Please design the slide that carries a gantry's drive and lets a spring press its pinion into a rack. Datum: the pinion's axis and the gearbox's mounting face; x points away from the rack.

The gearbox sits on top: pilot 60 mm, 3 mm high; below it a nose 54 mm across, reaching 15 mm down; four M6 threads on a 70 mm circle, at 45° to x. Two guide blocks bear on the same face at 66 mm each side, 44 wide and 77.5 long, each with M5 threads at 36 mm along x by 32 mm.

An M8 rod on the side away from the rack pushes toward the rack with 1,290 N, 7.9 mm below the face. Its lock nut needs the room beyond x = 54. A guard hangs underneath by two M4 screws, 56 mm to each side. The rail's head passes 19.9 mm below the face.

Rack thrust is 3.0 kN, across x, 56 mm below the face. Slag dust. 120 a year.

Everything hangs on one flat face, so this is one plate, 100 x 176 mm. The width just covers both blocks. At 15.9 mm thick it takes in the gearbox's nose and passes 4 mm above the rail.

A 60 mm recess, 4 mm deep, centres the gearbox, and a 55 mm hole clears its nose. The gearbox's and blocks' screws all enter from below, with sunk heads, so nothing catches on the rail.

The rod's thread goes 18 mm deep into the edge. On that side the plate reaches x = 52, against 48 on the other. At 48 the tapping drill would break into the nose's hole; now 2.7 mm of wall remains. Two M4 threads underneath take the guard.

Aluminium 6061-T6 keeps the plate near 0.6 kg and mills fast. The blank is laser-cut, then bored on the mill, so that pilot and block holes agree. It needs no paint.

The part in build123d (millimetres):

```python
"""Y motor plate. z = 0 is its underside; the gearbox's mounting face is z = 15.88."""

import math
from build123d import *

T16 = 15.88
LEAD_IN = 0.5  # chamfer on bores, spigots and shaft ends
PITCH = {3: 0.5, 4: 0.7, 5: 0.8, 6: 1, 8: 1.25, 10: 1.5, 12: 1.75}  # ISO 261 coarse
CLEAR = {3: 3.4, 4: 4.5, 5: 5.5, 6: 6.6, 8: 9, 10: 11, 12: 13.5}  # ISO 273 medium
CORE = {3: 2.5, 4: 3.3, 5: 4.2, 6: 5, 8: 6.8, 10: 8.5, 12: 10.2}  # tap drills
SINK = {5: (9.5, 5.5), 6: (11, 6.5), 8: (14, 9)}  # counterbores for ISO 4762: across, deep
BLOCK_HOLES = [(x, y) for x in (-18, 18) for y in (-16, 16)]
Y_DRIVE = dict(name="Y", frame=80, pilot=60, nose=54, circle=70, screw=6, shaft=22, reach=67, key=(6, 45, 2.8), end_screw=8, end_washer=(9, 28, 3), gear_l=80, adapter=36,
               motor_pilot=70, motor_circle=90, motor_screw=5, motor_shaft=19, motor_reach=35, motor_l=100, hub=40, pinion_l=50.5, ratio=32, torque=2.39)
PILOT_DEEP = 4
MOTOR_PLATE_X, MOTOR_PLATE_W = (-48, 52), 176
SLIDE_Y = 66
ROD_Z = 8
ROD_IN = 16
GUARD_SCREWS = [(0, -56), (0, 56)]
X = (1, 0, 0)
Y = (0, 1, 0)
Z = (0, 0, 1)
NX = (-1, 0, 0)
NZ = (0, 0, -1)
LOW = (Align.CENTER, Align.CENTER, Align.MIN)
CUT = Mode.SUBTRACT


def on(origin=(0, 0, 0), z=Z, x=None):
    """A place, by its origin and the ways its z and x point."""
    return Plane(origin, x or (Y if abs(z[0]) > 0.9 else X), z).location


def at_z(points, z):
    return [(x, y, z) for x, y in points]


def round_of(d, count=4, start=45):
    turns = [math.radians(start + 360 * k / count) for k in range(count)]
    return [(d / 2 * math.cos(a), d / 2 * math.sin(a)) for a in turns]


def pegs(d, starts, length, way=Z, mode=Mode.ADD):
    with Locations(*[on(p, way) for p in starts]):
        Cylinder(d / 2, length, align=LOW, mode=mode)


def holes(d, mouths, depth, way=NZ):
    pegs(d, mouths, depth, way, CUT)


def tapped(m, mouths, depth, way=NZ):
    """Blind threads, drilled three pitches deeper."""
    holes(CORE[m], mouths, depth + 3 * PITCH[m], way)
    holes(m, mouths, depth, way)


def counterbored(m, mouths, depth, way=NZ, sink=None):
    holes(CLEAR[m], mouths, depth, way)
    holes(SINK[m][0], mouths, sink or SINK[m][1], way)


def seat(d, mouth, depth, way=NZ, lead=LEAD_IN):
    """A bore with its lead-in."""
    holes(d, [mouth], depth, way)
    with Locations(on(mouth, way)):
        Cone(d / 2 + lead, d / 2, lead, align=LOW, mode=CUT)


def flat(size, thickness, corner=5, centre=(0, 0)):
    with BuildSketch() as sketch:
        with Locations(centre):
            RectangleRounded(*size, corner) if corner else Rectangle(*size)
    extrude(sketch.sketch, thickness)


def motor_plate(drive):
    x0, x1 = MOTOR_PLATE_X
    flat((x1 - x0, MOTOR_PLATE_W), T16, centre=((x0 + x1) / 2, 0))
    holes(drive["nose"] + 1, [(0, 0, T16)], T16)
    seat(drive["pilot"], (0, 0, T16), PILOT_DEEP)
    counterbored(drive["screw"], at_z(round_of(drive["circle"]), 0), T16, Z)
    counterbored(5, [(x, y + s * SLIDE_Y, 0) for x, y in BLOCK_HOLES for s in (-1, 1)], T16, Z)
    tapped(8, [(x1, 0, ROD_Z)], ROD_IN + 2, NX)


with BuildPart() as part:
    motor_plate(Y_DRIVE)
    tapped(4, at_z(GUARD_SCREWS, 0), 10, Z)

result = part.part
```
